- Two 6002 bearings carry the output shaft of a reducer inside a conveyor roller. This part holds them in the end of the reducer's standing casing.
- Positions are measured outward from the end face of the ring gear, which is 39.96 mm outside and 29.1 mm inside.
- Bearings: 32 mm outside, side by side from 0 to 18 mm. Their outer rings stand still and must not creep or shift.
- Casing: aluminium tube, 40 mm bore, ending at 20.8 mm, its wall thinned to 1 mm from 16 mm on. Its end may be formed once everything is inside.
- A turning hub boss, 20 mm across, reaches in to the outer bearing at 18 mm.
- The 3.5 Nm drive torque passes through the shaft, not this part. The roller's tube has its own bearings for the tote and belt loads.
- The joint to the casing must keep grease in, at up to 85 °C.
- We need 50,000 a year.

At 50,000 a year I die cast this ring in aluminium, then turn the faces that matter. It grows with the aluminium casing, so their joint stays as it was fitted.

The bearings are steel, and the seat outgrows them by about 32 × 10 × 10⁻⁶ × 65 = 0.02 mm between 20 and 85 °C. The seat is therefore bored 0.02 mm tight, to 31.98 mm. A 2 mm lip at the outer end and the ring gear at the other hold the outer rings lengthwise. The lip's 28 mm bore leaves 4 mm round the turning boss.

Outside, 39.96 mm leaves 0.04 mm in the casing for retaining compound, which also seals. The outer 5 mm is reduced to 39.4 mm, as a band for the lathe to grip.

The casing's rim is rolled over a 1.2 mm chamfer at 45°, and presses the holder against the ring gear. No screws are needed in a wall only 4 mm thick.

CAD program (build123d, mm):

```python
"""Output holder, from its outer end at z = 0 inward to the ring gear's end face at z = 20."""

from build123d import *

BIG = (15, 32, 9, 20.4)
SEAT_TIGHT = 0.02
PLAY = 0.04
CASING_BORE = 40
ROLL_IN = 1.5
FIT_D, GRIP_D, GRIP_L = CASING_BORE - PLAY, 39.4, 5  # die castings: their fit in the casing, and the band that the lathe grips
ROLL_CHAMFER = ROLL_IN - (CASING_BORE - GRIP_D) / 2
LIP, LIP_BORE = 2, 28  # the shoulder behind a 6002


def section(*points):
    """Half section of a round piece, from (radius, z) corners."""
    with BuildSketch(Plane.XZ) as half:
        with BuildLine():
            Polyline(*points, close=True)
        make_face()
    return half.sketch


def circles(piece, radius, z):
    return [e for e in piece.edges().filter_by(GeomType.CIRCLE) if abs(e.radius - radius) < 0.01 and abs(e.arc_center.Z - z) < 0.01]


def cup_outside(top):
    return [(GRIP_D / 2, 0), (GRIP_D / 2, GRIP_L), (FIT_D / 2, GRIP_L + 0.8), (FIT_D / 2, top)]


def output_seat():
    seat, top = (BIG[1] - SEAT_TIGHT) / 2, LIP + 2 * BIG[2]
    return [(seat + 0.3, top), (seat, top - 0.6), (seat, LIP), (LIP_BORE / 2, LIP), (LIP_BORE / 2, 0)]


with BuildPart() as holder:
    revolve(section(*cup_outside(LIP + 2 * BIG[2]), *output_seat()))
    chamfer(circles(holder, GRIP_D / 2, 0), ROLL_CHAMFER)

result = holder.part
```
